- A balance checks its span by lowering a 180 g weight onto its lever. This part receives one end of the weight; there is one at each end.
- Datum: axis of the seated weight, which lies across the lever.
- Weight: polished stainless journals, 10 mm across. They come straight down by 3 mm and reach 4.5 mm beyond the lever arm's outer face.
- Lever arm: 1.5 mm aluminium. The part is carried on its outer face. The arm has an open 90° notch whose root, rounded to a radius of 1.5 mm, is 8 mm below the datum; its lower edge is 13 mm below.
- Load: 0.9 N at each end, at every adjustment.
- The lever's short arm is 2.5 mm. If the weight comes to rest 0.001 mm further along the lever, the result changes by 180 × 0.001 / 2.5 = 0.072 g, against a reading step of 0.01 g.
- Dry, closed space; non-magnetic.
- 8,000 a year, two per balance.

A shift of a thousandth of a millimetre costs seven reading steps, so the weight has to settle in the same place every time, for years. A bare aluminium notch would wear and dent. Alumina is far harder than the steel journal, does not corrode and is non-magnetic. The seat is pressed and fired, and only the two working flanks are lapped.

The flanks form a square vee. A round journal in it touches two lines and has one resting place, whatever its exact diameter. Contact lies 3.5 mm to each side of the axis, near the middle of the flanks and away from their edges.

A slot 1.5 mm wide runs 1 mm below the vee's root, so the lap can pass the end of each flank and no dirt holds the journal up.

The seat is 3 mm thick, which the 4.5 mm of journal covers fully. It is 16 mm wide and reaches down to the arm's lower edge, which gives the bond its area below the notch.

CAD program (build123d, mm):

```python
"""Weight seat. A lapped ceramic vee, bonded to the lever arm. Its origin is the seated weight's axis; y points up, and z runs along that axis."""

import math
from build123d import *

PIVOT_Z = 46
ARM_Z = 33
JOURNAL_D = 10
VEE_W = 16
VEE_T = 3


def mirrored(half):
    return [(-x, z) for x, z in reversed(half)] + half


VEE = JOURNAL_D / math.sqrt(2)  # from the weight's axis down to the root of a square vee
stock = 0

low, high, root = ARM_Z - PIVOT_Z, -1.5, stock * math.sqrt(2) - VEE
with BuildPart() as seat:
    with BuildSketch() as side:
        Polygon(*mirrored([(0.75, root - 1), (0.75, root + 0.75), (high - root, high), (VEE_W / 2, high), (VEE_W / 2, low)])[::-1], align=None)
        fillet(side.vertices().filter_by(lambda v: abs(v.X) > VEE_W / 2 - 0.1 or v.Y < root), 0.6)
    extrude(amount=VEE_T)

result = seat.part
```
